This tube holds the eyepiece lenses of 10x binoculars and screws in and out to correct one eye. Distances are from the image plane toward the eye, in mm.

- Field edge, sharp, at 0. The field is at least 80 m at 1,000 m behind a 185 mm objective.
- Field lens: 24 diameter, 1.5 edge, front rim at 11. Eye lens: 24 diameter, 3.5 edge, front rim at 22.5. Both need 22 clear, and a separate spacer, 23.9 diameter, stands between their rims from 12.5 to 22.5. Sideways play shifts the picture; allow 0.05.
- A lock ring, M26 x 0.75, bears on the eye lens.
- Fixed guide tube round the front: 27 bore, up to 10 as drawn and up to 11.5 with the focus fully in.
- Outer sleeve, which moves with the focus: three-start thread, lead 6, 28.2 bore and 29.8 grooves, from 13 to 19; then 31 bore to 24.8.
- Travel 1.08 each way, held by a 28 x 1.5 O-ring.
- A grip ring with a 29.8 bore is glued on from 26.3 to 27.8, followed by a rubber eyecup with a 1.8 lip.
- 50 N push; 1.5 N·m at the grip ring.
- 200,000 a year.

Lens play governs how this is made. A moulded bore needs draft, which would leave one lens loose. So I mould the body in black ABS and then bore the lens seat parallel at 24.05 mm, cutting the threads on the lathe as well.

The field stop is a 17 mm opening at the front, its edge thinned to 0.5 mm, which gives 17/185, or 92 m at 1,000 m. The nose is 26.4 mm across and slides inside the 27 mm bore.

The three-start thread has a 28.14 mm root that centres the cell in the sleeve with 0.06 mm of play. Its teeth are thinned for 0.05 mm of end play. The collar behind starts 1.5 mm beyond the sleeve's step, so it never touches within the 1.08 mm travel.

The O-ring groove is 28.3 mm at its bottom, for a tenth of squeeze. A flange seats the grip ring, and a 28.6 mm groove takes the eyecup's lip. Under that groove 1.3 mm of wall remains over the lock thread.

The model, in FreeCAD:

```python
"""Eyepiece cell. Z runs toward the eye, and the image plane, the brief's 0, is at z = 37.5."""

from math import ceil, floor
import FreeCAD as App
import Part
from FreeCAD import Vector

THREAD_PLAY = 0.05  # end play of the greased dioptre thread, taken off the cell's teeth
DIOPTRE_D = 29.6
DIOPTRE_BORE = 28.2
DIOPTRE_LEAD = 6
DIOPTRE_STARTS = 3
DIOPTRE_ROOT = DIOPTRE_BORE - 0.06
DIOPTRE_FROM = 50.5
DIOPTRE_TO = 56.5
DRAG_BORE, DRAG_GROOVE = 31, 28.3  # they squeeze a greased O-ring by a tenth
FIELD_STOP, FIELD_D, CELL_NOSE, CELL_END, O_RING = 37.5, 17, 26.4, 68.5, 60.3  # field 92 m at 1000 m
LENS_D = 24
LENS_CLEAR = 22
FIELD_LENS = 48.5
EYE_LENS = 60
EYE_EDGE = 3.5
LOCK_THREAD = 26
LENS_BORE = LENS_D + 0.05
CELL_COLLAR = DIOPTRE_TO + 1.5
LOCK_SEAT = EYE_LENS + EYE_EDGE
LOCK_MINOR = LOCK_THREAD - 0.8
LOCK_END = LOCK_SEAT - 0.5
LOCK_RUN_OUT = LOCK_SEAT - 1.8
FLANGE = 63.8
RING_END = 65.3
RING_SEAT = 29.8
EYECUP_GROOVE = 28.6
EYECUP_LIP = 1.8


def turned(*outline):
    """A solid of revolution about Z from (diameter, z) corners."""
    points = [Vector(d / 2, 0, z) for d, z in outline]
    face = Part.Face(Part.makePolygon(points + points[:1]))
    return face.revolve(Vector(0, 0, 0), Vector(0, 0, 1), 360)


def tube(bore, d, z0, z1):
    base = Vector(0, 0, z0)
    return Part.makeCylinder(d / 2, z1 - z0, base).cut(Part.makeCylinder(bore / 2, z1 - z0, base))


def helix_grooves(d0, d1, lead, starts, z0, z1):
    """The grooves of a right-hand square male thread from z0 to z1; a groove crosses +X at z = 0."""
    pitch = lead / starts
    half = pitch / 4 + THREAD_PLAY / 2
    corners = [(d0 / 2, -half), (d1 / 2, -half), (d1 / 2, half), (d0 / 2, half), (d0 / 2, -half)]
    profile = Part.makePolygon([Vector(x, 0, z) for x, z in corners])
    helix = Part.Wire(Part.makeHelix(lead, lead, d0 / 2))
    turn = helix.makePipeShell([profile], True, True)
    return [turn.translated(Vector(0, 0, k * pitch)) for k in range(floor((z0 - lead) / pitch), ceil(z1 / pitch) + 1)]


LENS_SEAT = (LOCK_MINOR, LOCK_RUN_OUT), (LENS_BORE, LOCK_RUN_OUT - 0.3), (LENS_BORE, FIELD_LENS)


def make_eyepiece_cell():
    collar_d, neck = DRAG_BORE - 0.4, DIOPTRE_BORE - 0.4
    bore = (LOCK_THREAD, CELL_END), (LOCK_THREAD, LOCK_END), (LOCK_MINOR, LOCK_END), *LENS_SEAT

    thread_end = DIOPTRE_TO - 1
    chamfer = 0.7
    part = turned((0, DIOPTRE_FROM), (DIOPTRE_D - 2 * chamfer, DIOPTRE_FROM), (DIOPTRE_D, DIOPTRE_FROM + chamfer),
                  (DIOPTRE_D, thread_end - chamfer), (DIOPTRE_D - 2 * chamfer, thread_end), (0, thread_end))
    for groove in helix_grooves(DIOPTRE_ROOT, DIOPTRE_D + 1, DIOPTRE_LEAD, DIOPTRE_STARTS, DIOPTRE_FROM, thread_end):
        part = part.cut(groove)

    body = turned((0, FIELD_STOP), (CELL_NOSE, FIELD_STOP), (CELL_NOSE, thread_end), (neck, thread_end),
                  (neck, CELL_COLLAR), (collar_d, CELL_COLLAR), (collar_d, FLANGE), (RING_SEAT - 0.1, FLANGE),
                  (RING_SEAT - 0.1, CELL_END), (0, CELL_END))
    rims = [e for e in body.Edges
            if isinstance(e.Curve, Part.Circle) and round(e.Curve.Center.z, 3) in (FIELD_STOP, CELL_END)]
    body = body.makeFillet(0.5, rims)

    return (
        part.fuse(body)
        .cut(turned((0, CELL_END), *bore, (LENS_CLEAR, FIELD_LENS), (LENS_CLEAR - 0.3, FIELD_STOP + 1.5),
                    (FIELD_D + 2, FIELD_STOP + 1.5), (FIELD_D, FIELD_STOP + 0.5), (FIELD_D, FIELD_STOP), (0, FIELD_STOP)))
        .cut(tube(DRAG_GROOVE, 40, O_RING - 1, O_RING + 1))
        .cut(tube(EYECUP_GROOVE, 40, RING_END, RING_END + EYECUP_LIP))
    )


result = make_eyepiece_cell()
Part.show(result)
```
